- A conduit ends on the round cap of a robot's shoulder. This piece clamps it there and closes the slot through which the loom goes inside.
- Datum: a point on the cap's outer face (z = 0), 40 mm from the cap's centre, which lies at (0, −40).
- Cap: 6 mm thick, 74 mm radius. Its slot is 20 mm wide and runs along y from −10 out through the rim at y = 34. M4 threads at (30, ±22.5) and (−24, 0).
- Conduit: corrugated, 29.8 mm outside, grooves 3 mm apart. Its axis passes (40, 0, 26), leaving toward +x and rising 12°.
- Cradle below it: x = 20 to 40, with ears 54 mm across and 5.25 mm high, and a middle 29.2 mm wide.
- Loom: 15 mm thick, in place before this piece is fitted.
- The conduit rolls back and forth as the shoulder swings.
- Indoors, with lint about. 300 a year.

Two openings have to close at once: the end of the conduit and the slot that let the cap slide on round the loom. The hood is a shell open underneath, with 2.6 mm walls, so it also goes on over the loom. Its roof follows the conduit's 12° rise and reaches 45 mm at the mouth.

The shell is only 37 mm wide and covers the inner part of the slot, where the loom passes. For the rest, a tongue 19.4 mm wide grows from its side, drops 5.7 mm into the slot and ends at y = 33, just inside the rim. It leaves 0.3 mm each side for fitting, which still keeps most lint out.

Two ribs in the clamp bore hold the conduit by its grooves. Lugs over the cradle's ears take two of the M4 screws, and a tail lug takes the third.

A sloping bore above a tongue that points down suits powder sintering, here in PA12.

The part in build123d (millimetres):

```python
"""Shoulder hood."""

import math
from dataclasses import dataclass
from build123d import *

CLEAR = {3: 3.4, 4: 4.5, 5: 5.5, 6: 6.6, 8: 9, 10: 11, 12: 13.5}
HEAD_BORE = {3: 6.5, 4: 7.5, 5: 9.5, 6: 11, 8: 14, 10: 18, 12: 19.5}
REAM_STOCK, REAM_PAST = 0.2, 1.5  # a reamer's drill is so much smaller and, in a blind hole, deeper
CUT = Mode.SUBTRACT
SHOULDER_D = 150
CAP_T = 6
CAP_SLOT_R = 40
CAP_SLOT_W = 20
CONDUIT_D, CLAMP_L, CLAMP_WALL, CLAMP_EAR, CLAMP_PITCH = 29.8, 20, 3.6, 10.5, 45  # the conduit over the shoulder and the clamps of its ends


@dataclass(frozen=True)
class Hood:
    """Covers an opening in z = 0, and clamps the conduit onto a cradle; the conduit leaves toward +x."""
    tail: float
    reach: float
    high: float
    tilt: float

    @property
    def mouth(self):
        return Plane(Pos(self.reach, 0, self.high) * Rot(0, 90 - self.tilt, 0))

    @property
    def spots(self):
        return [*grid([self.reach - CLAMP_L / 2], both(CLAMP_PITCH / 2)), (self.tail - 6, 0)]


HOODS = {"Port": Hood(-34, 47, 21, 0), "Shoulder": Hood(-18, 40, 26, 12)}


@dataclass(frozen=True)
class Holes:
    """Holes of one kind that enter a face; the face's z points out of the metal."""
    face: Plane
    spots: list
    d: float
    depth: float
    thread: int = 0
    thread_depth: float = 0
    blind: bool = False
    head_d: float = 0
    head_depth: float = 0
    reamed: bool = False
    sink_d: float = 0

    @property
    def seats(self):
        """Where the heads of the screws bear."""
        return [self.face.location * Pos(x, y, -self.head_depth) for x, y in self.spots]


def top(z):
    return Plane((0, 0, z), (1, 0, 0), (0, 0, 1))


def ahead(x, z=0):
    return Plane((x, 0, z), (0, 1, 0), (1, 0, 0))


def behind(x, z=0):
    return Plane((x, 0, z), (0, -1, 0), (-1, 0, 0))


def grid(xs, ys):
    return [(x, y) for x in xs for y in ys]


def both(size):
    return -size, size


def clear(face, spots, screw, depth, sunk=0):
    return Holes(face, spots, CLEAR[screw], depth, head_d=HEAD_BORE[screw] if sunk else 0, head_depth=sunk)


def outline(points, plane=Plane.XY):
    """A closed sketch through (x, y) or (x, y, corner radius)."""
    face = Face(Wire.make_polygon([p[:2] for p in points]))
    for x, y, radius in (p for p in points if len(p) > 2):
        face = face.fillet_2d(radius, [min(face.vertices(), key=lambda v: math.dist((v.X, v.Y), (x, y)))])
    return plane * (face if face.normal_at().Z > 0 else -face)


def spin(points, face=Plane.XY, mode=Mode.ADD):
    """Revolves (radius, height) about the z axis of a face."""
    revolve(outline(points, Plane(face.origin, face.x_dir, -face.y_dir)), Axis(face.origin, face.z_dir), mode=mode)


def drill(patterns):
    tools = []
    for holes in patterns:
        r = holes.d / 2
        steps = [(r, holes.depth)]
        if holes.thread:
            steps = [(holes.thread / 2, holes.thread_depth)] + steps * holes.blind
        if holes.reamed and holes.blind:
            steps.append((r - REAM_STOCK / 2, holes.depth + REAM_PAST))
        if holes.head_d:
            steps.insert(0, (holes.head_d / 2, holes.head_depth))
        starts = [0] + [depth for _, depth in steps]
        side = [p for (radius, depth), start in zip(steps, starts) for p in ((radius, -start), (radius, -depth))]
        if holes.sink_d:
            side[:1] = [(holes.sink_d / 2, 0), (r, r - holes.sink_d / 2)]
        tool = revolve(outline([(0, 0), *side, (0, side[-1][1] - 0.6 * side[-1][0] * holes.blind)], Plane.XZ), mode=Mode.PRIVATE)
        tools += [holes.face.location * Pos(x, y) * tool for x, y in holes.spots]
    add(tools, mode=CUT)


def strip(x0, x1, y0, y1, radius=3):
    return [(x0, y0, radius), (x1, y0, radius), (x1, y1, radius), (x0, y1, radius)]


def mirrored(half):
    return half + [(x, -y, *r) for x, y, *r in reversed(half)]


def hood_body(hood, wall):
    """A hood's outside, or with a wall the room in it."""
    r, lean, ends = CONDUIT_D / 2 + CLAMP_WALL - wall, math.radians(hood.tilt), (hood.tail + wall, hood.reach + CLAMP_L)
    roof = [(x, hood.high + r / math.cos(lean) + (x - hood.reach) * math.tan(lean)) for x in reversed(ends)]
    with BuildPart() as body:
        extrude(outline([*grid(ends, [-r]), *roof], Plane.XZ), r, both=True)
        fillet(body.edges(), 12 - wall)
        split(bisect_by=top(0))
        split(bisect_by=behind(hood.reach - CLAMP_L * (wall > 0)))
    return body.part


def cradle_block(hood, gap):
    """The cradle before it is bored, or with a gap its room in the hood."""
    r, half, ear = CONDUIT_D / 2 - 0.3 + gap, CLAMP_PITCH / 2 + 4.5 + gap, CLAMP_EAR / 2
    with BuildPart() as block:
        section = mirrored([(0, -half), (ear, -half), (ear, -r), (2 * hood.high, -r)])
        extrude(outline([(y, z) for z, y in section], Plane.YZ.offset(hood.reach)), CLAMP_L + gap, dir=(-1, 0, 0))
        split(bisect_by=Plane(hood.mouth.location * ahead(0 if gap else 6).location))
    return block.part


def clamp_bore(hood):
    """Flared at the mouth; two ribs engage the corrugations."""
    r = CONDUIT_D / 2
    ribs = [p for z in (4 - CLAMP_L, 7 - CLAMP_L) for p in ((r, z - 0.6), (r - 1, z - 0.4), (r - 1, z + 0.4), (r, z + 0.6))]
    spin([(0, -1.5 * CLAMP_L), (r, -1.5 * CLAMP_L), *ribs, (r, -4), (r + 1.5, 0), (r + 1.5, CLAMP_L / 2), (0, CLAMP_L / 2)], hood.mouth, CUT)
    drill([clear(top(2 * hood.high), hood.spots, 4, 2 * hood.high, 2 * hood.high - CLAMP_EAR)])


def conduit_hood(hood):
    """Open underneath: it goes on over the laid loom."""
    with BuildPart() as piece:
        add(hood_body(hood, 0))
        for ears in (strip(hood.reach - CLAMP_L, hood.reach, *both(CLAMP_PITCH / 2 + 4.5)), strip(hood.tail - 11, 0, -6, 6)):
            extrude(outline(ears), CLAMP_EAR, dir=(0, 0, 1))
        add(hood_body(hood, CLAMP_WALL - 1), mode=CUT)
        add(cradle_block(hood, 0.4), mode=CUT)
        clamp_bore(hood)
    return piece.part


wall, rim = CONDUIT_D / 2 + 1.5, SHOULDER_D / 2 - 2 - CAP_SLOT_R
with BuildPart() as hood:
    add(conduit_hood(HOODS["Shoulder"]))
    extrude(outline(strip(*both(CAP_SLOT_W / 2 - 0.3), wall, rim, 1), top(3)), CAP_T + 2.7, dir=(0, 0, -1))  # fills the mouth of the cap's slot

result = hood.part
```
